At the centre of a rubber-tyred caster wheel we need a hub that is also its bearing and its brake face. Quantity: 200,000 a year.

It turns on a fixed 12 mm steel sleeve, carries 780 N at about 1 m/s of trolley speed in short runs, and gets no lubrication. Two flat steel legs stand 29.4 mm apart, each backing it out to 11.4 mm radius. It should have 0.2 mm of play at each. To brake, the legs squeeze it with about 400 N, and it must then hold at least 1.9 N m. The pedal outside one leg is greased, and some grease will creep in along the sleeve.

The tyre is rubber, 75 mm across and 20 mm wide where it meets the hub, and is cured hot round it. It must not slip round or come off sideways.

A dry bearing that survives hot rubber moulding points to self-lubricating PA6, filled with molybdenum disulphide and injection moulded. The bore is 12.3 mm at mid-length and opens slightly towards each end with a draft of its own, 0.1 degree, on polished core pins. Mean pressure is 780 / (12 × 28) = 2.3 MPa, fair for short runs, but only if the sleeve bears along the whole bore. The 0.6 degree draft of the hub's other faces would open the bore by 0.15 mm a side towards each end, far more than the nylon gives under this load, and a new wheel would ride on the middle of its bore at several times that pressure. At 0.1 degree it opens by 0.025 mm a side, about what the nylon gives, and running in evens out the rest.

The hub is 29.0 mm long for the play asked. Only a rim from 9.4 to 11.2 mm radius touches the legs; the face inside it is sunk 0.5 mm. This puts the grip as far out as the legs allow: 2 × 0.35 × 400 × 10.3 mm = 2.9 N m, if it stays dry. The 0.35 belongs to the molybdenum disulphide grade; an oil-filled one, at about 0.2, would hold only 1.6 N m.

Solid, the hub's wall would be 5 mm thick and would sink as it cools. Eight pockets in each end core it to walls of about 1.4 to 2 mm. They lie inside the brake rim, so they also catch grease creeping out from the sleeve. A mid-plane disc, 44 mm across and 2.5 mm thick, holds the tyre sideways, and rubber flowing through its six 6 mm holes stops it turning.

The model, in FreeCAD:

```python
"""Wheel core."""

import FreeCAD as App
import Part
from FreeCAD import Vector
from math import cos, pi, radians, sin, tan

SHEET = 2.3  # thickness of the steel legs
LEG_Y = 17
SIDE_GAP = 0.2
HUB_R, HUB_FACE_R, HUB_RELIEF = 11.2, 9.4, 0.5  # only the hub's rim bears on the legs
POCKET_R, POCKET_W, POCKET_ARC, POCKETS = 8.5, 1.7, 24, 8  # they core the hub out, and catch grease that creeps in from the pedal
CORE_BORE, CORE_DRAFT, DISC_R, DISC_T = 12.3, 0.6, 22, 2.5
BORE_DRAFT = 0.1  # less than the other faces have, so that the sleeve bears along the whole bore
KEY_D, KEY_R, KEYS = 6, 16.5, 6
INSIDE_Y = LEG_Y - SHEET
HUB_W = 2 * (INSIDE_Y - SIDE_GAP)

end, bore, web = HUB_W / 2, CORE_BORE / 2, DISC_T / 2
draft = end * tan(radians(CORE_DRAFT))

profile = [
    (bore, 0), (DISC_R, 0), (DISC_R, web), (HUB_R + draft, web), (HUB_R, end), (HUB_FACE_R, end),
    (HUB_FACE_R - HUB_RELIEF, end - HUB_RELIEF), (bore + end * tan(radians(BORE_DRAFT)), end - HUB_RELIEF),
]
points = [Vector(r, 0, z) for r, z in profile]
core = Part.Face(Part.makePolygon(points + points[:1])).revolve(Vector(0, 0, 0), Vector(0, 0, 1), 360)
# the seam of the revolved faces lies midway between two pockets
core = core.rotated(Vector(0, 0, 0), Vector(0, 0, 1), (POCKET_ARC + 360 / POCKETS) / 2)


def polar(radius, angle, z):
    return Vector(radius * cos(radians(angle)), radius * sin(radians(angle)), z)


def pocket_outline(z, r):
    """Arc slot at height z, r to each side of its centre line."""
    inner, outer = POCKET_R - r, POCKET_R + r
    tip = polar(POCKET_R, POCKET_ARC, z) + polar(r, POCKET_ARC + 90, 0)
    arcs = [
        Part.Arc(polar(outer, 0, z), polar(outer, POCKET_ARC / 2, z), polar(outer, POCKET_ARC, z)),
        Part.Arc(polar(outer, POCKET_ARC, z), tip, polar(inner, POCKET_ARC, z)),
        Part.Arc(polar(inner, POCKET_ARC, z), polar(inner, POCKET_ARC / 2, z), polar(inner, 0, z)),
        Part.Arc(polar(inner, 0, z), Vector(POCKET_R, -r, z), polar(outer, 0, z)),
    ]
    return Part.Wire([arc.toShape() for arc in arcs])


floor_r = POCKET_W / 2 - (end - web) * tan(radians(CORE_DRAFT))
pocket = Part.makeLoft([pocket_outline(web, floor_r), pocket_outline(end, POCKET_W / 2)], True, True)
for i in range(POCKETS):
    core = core.cut(pocket.copy().rotated(Vector(0, 0, 0), Vector(0, 0, 1), i * 360 / POCKETS))

# the pocket floors and the foot of the hub, but not the disc's rim
edges = [e for e in core.Edges if abs(e.CenterOfMass.z - web) < 0.1 and e.Length < 2 * pi * DISC_R - 1]
core = core.makeFillet(0.5, edges)
core = core.fuse(core.mirror(Vector(0, 0, 0), Vector(0, 0, 1)))

# the rubber flows through these and keys itself
for i in range(KEYS):
    core = core.cut(Part.makeCylinder(KEY_D / 2, HUB_W, polar(KEY_R, i * 360 / KEYS, -end)))

result = core
Part.show(result)
```
